Upper shell of an unmanned survey boat, 100 a year, in sun and spray; from the stern at keel level, it is bonded to the hull at z 230 mm along half-widths of 327 (x 20 to 430), 303 (700), 246 (1,080) and 127 (1,502). A lid on M6 at x 446, y ±212 and x 914, y ±166 lies in a plane rising 2.7° forward from z 312 at x 0; outrigger pegs of 10 mm stand at x 291 and 419, y ±294; a camera (eight M3 on 111, its works 95 across below them) sits at x 1,050, z 401, and a radar (two M4, 36 apart, its lead between them) at x 1,145, z 374. M16 fittings stand at x 157, y ±162; x 275, y 162; x 132 and 1,288, y 0; x 195, y ±272; and on the transom at z 275, y −130, −82, −30, 30 and 80; M20 sockets at x 168, z 258 on both sides and at y ±210, z 284 aft; handles use M5 at x 645, z 310, 112 apart, and at the bow, y ±44, z 252 and 270.

At 100 a year a one-sided plug pays and a closed mould doesn't, so the deck is vacuum-formed in PC-ABS, trimmed on the router, drilled and painted, with a 3 mm wall.

Everything must draw upward off the plug. The stern's sides lean 8°, the turret 12°, or 2° at its flat front, and the hatch coaming 45°; 5 mm blends at the roots keep the sheet from thinning to a crease. The coaming stands 10 mm proud, so water on deck meets a step before the seal, and the opening lies 46 mm inside the lid's edge to leave room for seal and screws.

The turret lifts the camera to z 401 and is cut to a flat in front for the radar. A raised stern gives the tall antennas one plane roof. Round the seam runs a 14 mm flange, which is the bonding face. Holes for the blind nuts' collars are 0.5 mm over size, for adhesive.

The part in FreeCAD (millimetres):

```python
"""Deck."""

import math
import FreeCAD as App
import Part
from FreeCAD import Vector

SIDES = (-1, 1)  # starboard, port
CLEAR = {3: 3.4, 4: 4.5, 16: 16.5, 20: 20.5}
X_AXIS, Y_AXIS, Z_AXIS = Vector(1, 0, 0), Vector(0, 1, 0), Vector(0, 0, 1)


def tan(degrees):
    return math.tan(math.radians(degrees))


def ring_of(radius, count, first=0):
    """Points evenly spaced on a circle."""
    angles = [math.radians(first + 360 * k / count) for k in range(count)]
    return [(radius * math.cos(a), radius * math.sin(a)) for a in angles]


def placed(origin, z_dir, x_dir):
    """The placement with this origin and these directions of z and x."""
    return App.Placement(origin, App.Rotation(x_dir, z_dir.cross(x_dir), z_dir, "ZXY"))


def shifted(place, x, y=0, z=0):
    """The place moved along its own axes."""
    return place * App.Placement(Vector(x, y, z), App.Rotation())


SEAM_Z = 230
DECK_WALL = 3
HATCH_WALL = 3
SHEER = ((20, 327, 58), (430, 327, 900), (700, 303, 1200), (1080, 246, 1300), (1502, 127, 95))  # corners: x, y, radius
FLANGE, ROOT_BLEND, COVE, COVE_HIGH, COVE_LEAN = 14, 5, 4, 18, 50  # bonding flange under the fender
PLATE_MARGIN = 24  # of the forming plugs' base plates
QUARTER_LEAN = 0.14


def quarter(z):
    """A point of the steep side abreast of the raised stern."""
    return 327 - QUARTER_LEAN * (z - SEAM_Z), z


def shoulder(x, y):
    """A point of the shoulder: it rises to the saddle, and falls under it."""
    return y, 310 + (0.028 if x < 250 else -0.05) * (x - 250) + 0.15 * (316 - y)


def flank(x, z, rake=0):
    """A point of the leaning side that carries a handle."""
    return 327 - 0.09 * (x + rake * (z - SEAM_Z) - 430) - 0.64 * (z - SEAM_Z), z


def house(x, y):
    """A point of the raised stern's roof."""
    return y, 330 + 0.17 * (x - 64)


DECK_LINES = (
    (10, 6, 9, 5, 5),
    (22, QUARTER_LEAN, 9, (288, 230), (268, 302), (240, 313), (196, 323), (170, 323), (150, 323)),
    (64, 0, 24, quarter(230), (*quarter(304.8), 8), (*shoulder(72, 240), 8), (*house(74, 198), 10), (*house(74, 178), 10), (*house(74, 160), 10)),
    (250, 0, 10, quarter(230), quarter(310), shoulder(250, 245), house(250, 203), house(250, 185), house(250, 170)),
    (316, 0, 8, quarter(230), shoulder(316, 316), shoulder(316, 247), house(316, 205), house(316, 187), house(316, 173)),
    (333, 0, 8, quarter(230), shoulder(333, 316), shoulder(333, 250), (214, 360), (196, 360), (180, 360)),
    (366, 0, 8, quarter(230), shoulder(366, 316), shoulder(366, 256), (240, 330), (218, 330), (192, 329, -24)),
    (453, 0, 9, (326, 230), shoulder(453, 316), shoulder(453, 263), (248, 332), (222, 333), (194, 333)),
    (481, 0, 10, flank(481, 230), flank(481, 288), flank(481, 308), flank(481, 334), (222, 334), (194, 334)),
    (700, 1.4, 16, flank(700, 230), flank(700, 280, 1.4), flank(700, 315, 1.4), flank(700, 353, 1.4), (160, 353), (100, 353)),
    (975, 0, 30, (262, 230), (237, 283), (219, 320), (203, 353), (140, 356), (76, 357)),
    (1090, 0, 50, (243, 230), (224, 278), (211, 310), (198, 334), (135, 342), (72, 346)),
    (1380, 0, 32, (162, 230), (153, 262), (147, 284), (140, 305), (94, 315), (48, 321)),
    (1462, -0.22, 24, (138, 230), (133, 254), (128, 274), (123, 292), (82, 300), (42, 304)),
    (1502, -0.36, 8, (74, 230), (73, 252), (72, 270), (70, 287), (48, 290), (24, 292)))
TURRET_X, TURRET_TOP, TURRET_R, TURRET_LEAN, TURRET_FRONT, TURRET_NOSE = 1050, 401, 75, 12, 1145, 26
TURRET_HOLE = 100
HATCH_AT = App.Placement(Vector(0, 0, 312.3), App.Rotation(Y_AXIS, -2.7))  # the plane of the deck under the hatch
HATCH_PLAN = ((408, 254, 38), (962, 199, 38))
HATCH_HIGH = 18
HATCH_SCREWS = [(x, side * y) for x, y in ((446, 212), (914, 166)) for side in SIDES]
SEAL_SQUEEZED = 5
COAMING_IN, COAMING_HIGH, OPENING_IN = 19, HATCH_HIGH - HATCH_WALL - SEAL_SQUEEZED, 46
RAIL_THICK = 3
SKIN_PLAY = 0.5
SADDLE_X = 355
SADDLE_FALL, SADDLE_PITCH = math.degrees(math.atan(0.05)), math.degrees(math.atan(0.15))  # the shoulder's slopes, forward and outboard
SADDLE_BOLT_Y = 294
SADDLE_BOLTS = (-64, 64)
PANEL_THREAD = 16
SOCKET_THREAD = 20
MAST_X, WHIP_X, MAST_Y = 157, 275, 162
HANDLE_SPAN = 112
BOW_STRAP_Y = 44
BOW_SCREW_ZS = (252, 270)
RADAR_SCREWS = ((-18, 0), (18, 0))
BASE_SCREWS = ring_of(55.5, 8, 22.5)

# collar diameters of the stainless nuts that are bonded in from behind
HATCH_NUT_D = 10  # the hatch frame comes down on its collar
SADDLE_NUT_D = 10
PLATE_NUT_D = 9  # its collar locates the backing plate in the skin's hole


def sewn(faces):
    """The solid that these faces enclose."""
    skin = Part.makeCompound(faces)
    skin.sewShape()
    return Part.makeSolid(skin.Shells[0])


def outline(plan, out=0, z=0):
    """The edges of the symmetric plan with these port corners (x, y, radius), grown by out, at height z."""
    corners = [*plan, *((x, -y, r) for x, y, r in reversed(plan))][::-1]
    arcs = []
    for k, (x, y, r) in enumerate(corners):
        at = Vector(x, y, z)
        last, following = corners[k - 1], corners[(k + 1) % len(corners)]
        before = (Vector(last[0], last[1], z) - at).normalize()
        after = (Vector(following[0], following[1], z) - at).normalize()
        inward = (before + after).normalize()
        centre = at + inward * (r / math.sin(before.getAngle(after) / 2))
        ways_out = (Vector(-before.y, before.x, 0), inward * -1, Vector(after.y, -after.x, 0))
        arcs.append([centre + way * (r + out) for way in ways_out])
    edges = []
    for arc, following in zip(arcs, arcs[1:] + arcs[:1]):
        edges += [Part.Arc(*arc).toShape(), Part.makeLine(arc[2], following[0])]
    return edges


def drafted(low, high):
    """The solid with leaning sides between two level outlines, whose arcs share their axes."""
    sides = []
    for a, b in zip(low, high):
        a0, a1 = a.valueAt(a.FirstParameter), a.valueAt(a.LastParameter)
        b0, b1 = b.valueAt(b.FirstParameter), b.valueAt(b.LastParameter)
        if isinstance(a.Curve, Part.Circle):
            angle = math.degrees(a.LastParameter - a.FirstParameter)
            sides.append(Part.makeLine(a0, b0).revolve(a.Curve.Center, a.Curve.Axis, angle))
        else:
            sides.append(Part.Face(Part.makePolygon([a0, a1, b1, b0, a0])))
    return sewn([*sides, Part.Face(Part.Wire(low)), Part.Face(Part.Wire(high))])


def eased(points, blends):
    """A line with a blend at each inner corner: its two ends, and for each corner the blend's start, the corner and the blend's end."""
    out = [points[0]]
    for before, at, after, blend in zip(points, points[1:], points[2:], blends):
        reach = min(blend, 0.46 * (at - before).Length, 0.46 * (after - at).Length)
        out += [at + (before - at).normalize() * reach, at, at + (after - at).normalize() * reach]
    return out + [points[-1]]


def ways(line, k):
    """The directions of a line before and after its point k."""
    return [(line[n + 1] - line[n]).normalize() for n in (k - 1, k) if 0 <= n < len(line) - 1]


def mean(vectors):
    return sum(vectors, Vector()) * (1 / len(vectors))


def station(row):
    """A station's whole section, from the port seam to the starboard seam."""
    x, rake, _, *half = row
    foot = half[0][1]
    port = [Vector(x + rake * abs(z - foot) + sum(shift), y, z) for y, z, *shift in half]
    return port + [Vector(p.x, -p.y, p.z) for p in reversed(port)]


def end_face(row):
    """The rim of the flat that closes a body at its first or last station."""
    line, normal, rim = station(row), Vector(1, 0, -row[1]).normalize(), []
    for k, point in enumerate(line):
        inward = [normal.cross(way) for way in ways(line, k)]
        step = mean(inward) if len(inward) == 2 else Vector(0, inward[0].y, 0)
        rim.append(point + step * (row[2] / step.dot(inward[0])))
    return rim


def control_net(lines, wall):
    """Points and weights of the flats and blends that the lines give, moved in by wall."""
    blends, *rows = lines
    cage = [station(row) for row in rows]
    seam = cage[0][0].z
    along = []
    for aft, *run, fore in zip(end_face(rows[0]), *cage, end_face(rows[-1])):
        run = [aft * 3 - run[0] * 2, *run, fore * 3 - run[-1] * 2]
        along.append([aft, *eased(run, [row[2] for row in rows])[2:-2], fore])
    grid = [eased(line, blends + blends[::-1]) for line in zip(*along)]
    columns, net = list(zip(*grid)), []
    for i, line in enumerate(grid):
        net.append([])
        for k, point in enumerate(line):
            across, ahead = ways(line, k), ways(columns[k], i)
            inward = mean([v.cross(u).normalize() for u in across for v in ahead])
            moved = point + inward * (wall / inward.dot(inward))
            if len(across) == 1:
                moved = moved - across[0] * ((moved.z - seam) / across[0].z)
            net[-1].append((moved, mean(across).Length * mean(ahead).Length))
    return net


def bezier_edge(points):
    """The edge with these poles and weights."""
    curve = Part.BezierCurve()
    curve.setPoles([point for point, _ in points])
    for n, (_, weight) in enumerate(points, 1):
        curve.setWeight(n, weight)
    return curve.toShape()


def bezier_face(rows):
    """The face with these rows of poles and weights."""
    surface = Part.BezierSurface()
    surface.increase(len(rows) - 1, len(rows[0]) - 1)
    for u, row in enumerate(rows, 1):
        for v, (point, weight) in enumerate(row, 1):
            surface.setPole(u, v, point, weight)
    return surface.toShape()


def faired(lines, wall=0):
    """The solid that is lofted through a table of lines, flat at its seam. With wall: the room inside it."""
    net = control_net(lines, wall)

    def spans(count, first):
        return [range(k, k + (3 if k % 3 == first else 2)) for k in range(count - 1) if k % 3 != first + 1]

    def edges(line, first):
        return [bezier_edge([line[k] for k in span]) for span in spans(len(line), first)]

    skin = [bezier_face([[net[i][k] for k in across] for i in ahead]) for ahead in spans(len(net), 0) for across in spans(len(net[0]), 1)]
    sills = [Part.makeLine(line[0][0], line[-1][0]) for line in (net[0], net[-1])]
    ends = [Part.Face(Part.Wire([sill, *edges(line, 1)])) for sill, line in zip(sills, (net[0], net[-1]))]
    port, starboard = (edges([line[k] for line in net], 0) for k in (0, -1))
    seam = Part.Face(Part.Wire([sills[0], *port, sills[1], *starboard[::-1]]))
    return sewn([*skin, *ends, seam])


def facet(lines, row, line):
    """Origin and normal of the flat that begins at a station and a crease of the port side; line None is the station's own end face. Its normal points out."""
    here = station(lines[1 + row])
    if line is None:
        return here[0], Vector(1, 0, -lines[1 + row][1]) * (1 if row else -1)
    (a, b), (c, d) = here[line:line + 2], station(lines[2 + row])[line:line + 2]
    return mean((a, b, c, d)), (b - c).cross(d - a)


def seat(plane, x=None, y=None, z=None, side=1):
    """The place on a plane that two coordinates give: z points out of it, x forward (on a wall, to the right)."""
    origin, n = plane
    known = (x, y, z)
    free = known.index(None)
    point = [v or 0 for v in known]
    point[free] = (origin - Vector(*point)).dot(n) / (n.x, n.y, n.z)[free]
    n = Vector(n.x, side * n.y, n.z)
    ahead = Vector(0, n.x, 0) if free == 0 else Vector(n.z, 0, -n.x) if free == 2 else Vector(-n.y, n.x, 0)
    return placed(Vector(point[0], side * point[1], point[2]), n, ahead)


def level(place):
    """The same place with its z level, for what must stand square on a leaning wall."""
    out = place.Rotation.multVec(Z_AXIS)
    return placed(place.Base, Vector(out.x, out.y, 0), place.Rotation.multVec(X_AXIS))


QUARTER, AFT_SHOULDER, ROOF, FLANK, FOREDECK = (facet(DECK_LINES, *f) for f in ((1, 0), (1, 1), (1, 5), (7, 1), (10, 5)))
TRANSOM = facet(DECK_LINES, 0, None)
BOW_FACE = facet(DECK_LINES, 13, None)
MAST_SEATS = [*(seat(ROOF, MAST_X, MAST_Y, side=side) for side in SIDES), seat(ROOF, WHIP_X, MAST_Y)]  # two rods and the whip
DISC_SEATS = [seat(ROOF, 132, 0), seat(FOREDECK, 1288, 0)]
LIGHT_SEATS = [seat(AFT_SHOULDER, 195, 272, side=side) for side in SIDES]
STOP_SEAT, BUTTON_SEAT, VENT_SEAT, BREATHER_SEAT, CHARGE_SEAT = (seat(TRANSOM, None, y, 275) for y in (-30, 30, 80, -130, -82))
PANEL_SEATS = [*MAST_SEATS, *DISC_SEATS, *LIGHT_SEATS, STOP_SEAT, BUTTON_SEAT, VENT_SEAT, BREATHER_SEAT, CHARGE_SEAT]
SOCKETS = [level(place) for place in (seat(QUARTER, 168, None, 258, -1), *(seat(TRANSOM, None, side * 210, 284) for side in SIDES), seat(QUARTER, 168, None, 258))]
HANDLE_SEATS = [seat(FLANK, 645, None, 310, side) for side in SIDES]
HANDLE_SCREWS = [shifted(place, side * HANDLE_SPAN / 2) for place in HANDLE_SEATS for side in SIDES]
BOW_SCREWS = [seat(BOW_FACE, None, side * BOW_STRAP_Y, z) for side in SIDES for z in BOW_SCREW_ZS]
RADAR_SEAT = placed(Vector(TURRET_FRONT, 0, 374), Vector(1, 0, tan(2)), Y_AXIS)
SADDLE_FRAME = App.Placement(Vector(SADDLE_X, 0, shoulder(SADDLE_X, 316)[1]), App.Rotation(Y_AXIS, SADDLE_FALL))
SADDLES = [SADDLE_FRAME * App.Placement(Vector(), App.Rotation(Z_AXIS, 180)), SADDLE_FRAME]
SADDLE_SEATS = [place * App.Placement(Vector(0, SADDLE_BOLT_Y, (316 - SADDLE_BOLT_Y) * tan(SADDLE_PITCH)), App.Rotation(X_AXIS, -SADDLE_PITCH)) for place in SADDLES]
COAMING_FRAME = shifted(HATCH_AT, 0, 0, COAMING_HIGH - DECK_WALL - RAIL_THICK)
HATCH_NUTS = [shifted(COAMING_FRAME, *spot) for spot in HATCH_SCREWS]
SADDLE_SPOTS = [shifted(place, x) for place in SADDLE_SEATS for x in SADDLE_BOLTS]


def skin_flange(wall=0):
    """The skin's flange, above the seam. With wall: the plate of the plug that it is formed over."""
    edges = outline(SHEER, PLATE_MARGIN if wall else FLANGE, SEAM_Z + DECK_WALL - wall)
    return Part.Face(Part.Wire(edges)).extrude(Vector(0, 0, -(20 if wall else DECK_WALL)))


def turret(wall=0):
    """The camera's pedestal: round aft, drawn to a flat for the radar."""
    foot = 315
    high = TURRET_TOP - foot - wall
    r = TURRET_R + (TURRET_TOP - foot) * tan(TURRET_LEAN) - wall * math.hypot(1, tan(TURRET_LEAN))
    s, c = math.sin(math.radians(TURRET_NOSE)), math.cos(math.radians(TURRET_NOSE))

    def section(r, z):
        port, aft, starboard, tip = (Vector(TURRET_X + r * x, r * y, z) for x, y in ((s, c), (-1, 0), (s, -c), (1 / s, 0)))
        return [Part.Arc(port, aft, starboard).toShape(), Part.makeLine(starboard, tip), Part.makeLine(tip, port)]

    part = drafted(section(r, foot), section(r - high * tan(TURRET_LEAN), foot + high))
    part = part.cut(Part.makeBox(400, 400, 200, Vector(-200, -200, -wall)).transformed(RADAR_SEAT.toMatrix()))
    front = max(part.Faces, key=lambda f: f.CenterOfMass.x)
    part = part.makeFillet(13 - wall, [e for e in front.Edges if abs(e.CenterOfMass.y) > 1])
    top = max(part.Faces, key=lambda f: f.CenterOfMass.z)
    return part.makeFillet(11 - wall, top.Edges)


def coaming(wall=0):
    """The raised land that the hatch seal presses on."""
    top, out, high = COAMING_HIGH - wall, -COAMING_IN - wall * tan(22.5), COAMING_HIGH + COVE
    part = drafted(outline(HATCH_PLAN, out + high * tan(45), top - high), outline(HATCH_PLAN, out, top))
    land = max(part.Faces, key=lambda f: f.CenterOfMass.z)
    return part.makeFillet(10 - wall, land.Edges).transformed(HATCH_AT.toMatrix())


def deck_flange(wall=0):
    """The flange with the slope that rises from it to the deck's sides."""
    foot, out = SEAM_Z + DECK_WALL - wall, COVE - wall * tan(45 - COVE_LEAN / 2)
    slope = drafted(outline(SHEER, out, foot), outline(SHEER, out - COVE_HIGH * tan(COVE_LEAN), foot + COVE_HIGH))
    part = skin_flange(wall).fuse(slope)
    levels = sorted((f for f in part.Faces if f.BoundBox.ZLength < 0.01), key=lambda f: f.CenterOfMass.z)
    root = min(levels[1].Wires, key=lambda w: w.BoundBox.XLength)
    return part.makeFillet(2 * ROOT_BLEND + wall, root.Edges)


def touches(edge, solid):
    """Whether the middle of an edge lies on the solid's surface."""
    middle = Part.Vertex(edge.valueAt((edge.FirstParameter + edge.LastParameter) / 2))
    return solid.Shells[0].distToShape(middle)[0] < 0.01


def deck_body(wall=0):
    skin, raised = faired(DECK_LINES, wall), [turret(wall), coaming(wall)]
    body = skin.fuse(raised)
    roots = [e for e in body.Edges if any(touches(e, part) for part in raised) and touches(e, skin)]
    return body.makeFillet(ROOT_BLEND + wall, roots).fuse(deck_flange(wall))


def deck_holes():
    """The drills for all holes, which go in along -z of their places."""
    turret_top = App.Placement(Vector(TURRET_X, 0, TURRET_TOP), App.Rotation())
    sizes = ((CLEAR[PANEL_THREAD], [*PANEL_SEATS, RADAR_SEAT]), (CLEAR[SOCKET_THREAD], [shifted(place, 0, 0, 2) for place in SOCKETS]), (PLATE_NUT_D + SKIN_PLAY, HANDLE_SCREWS + BOW_SCREWS),
             (HATCH_NUT_D + SKIN_PLAY, [shifted(nut, 0, 0, RAIL_THICK + DECK_WALL) for nut in HATCH_NUTS]), (SADDLE_NUT_D + SKIN_PLAY, SADDLE_SPOTS),
             (CLEAR[4], [shifted(RADAR_SEAT, *spot) for spot in RADAR_SCREWS]), (CLEAR[3], [shifted(turret_top, *spot) for spot in BASE_SCREWS]))
    drills = []
    for d, places in sizes:
        depth = 8 if d == CLEAR[SOCKET_THREAD] else 6
        drill = Part.makeCylinder(d / 2, depth + 2, Vector(0, 0, -depth))
        drills += [drill.transformed(place.toMatrix()) for place in places]
    return drills


def deck_opening():
    """The hatchway, seen from above."""
    tilt = HATCH_AT.Rotation.Angle
    return Part.Face(Part.Wire(outline([(x * math.cos(tilt), y, r + 30) for x, y, r in HATCH_PLAN], -OPENING_IN)))


deck = deck_body().cut(deck_body(DECK_WALL))
deck = deck.cut(deck_opening().extrude(Vector(0, 0, TURRET_TOP)))
deck = deck.cut(Part.makeCylinder(TURRET_HOLE / 2, 4 * DECK_WALL, Vector(TURRET_X, 0, TURRET_TOP - 2 * DECK_WALL)))
deck = deck.cut(deck_holes())

result = deck.removeSplitter()
Part.show(result)
```
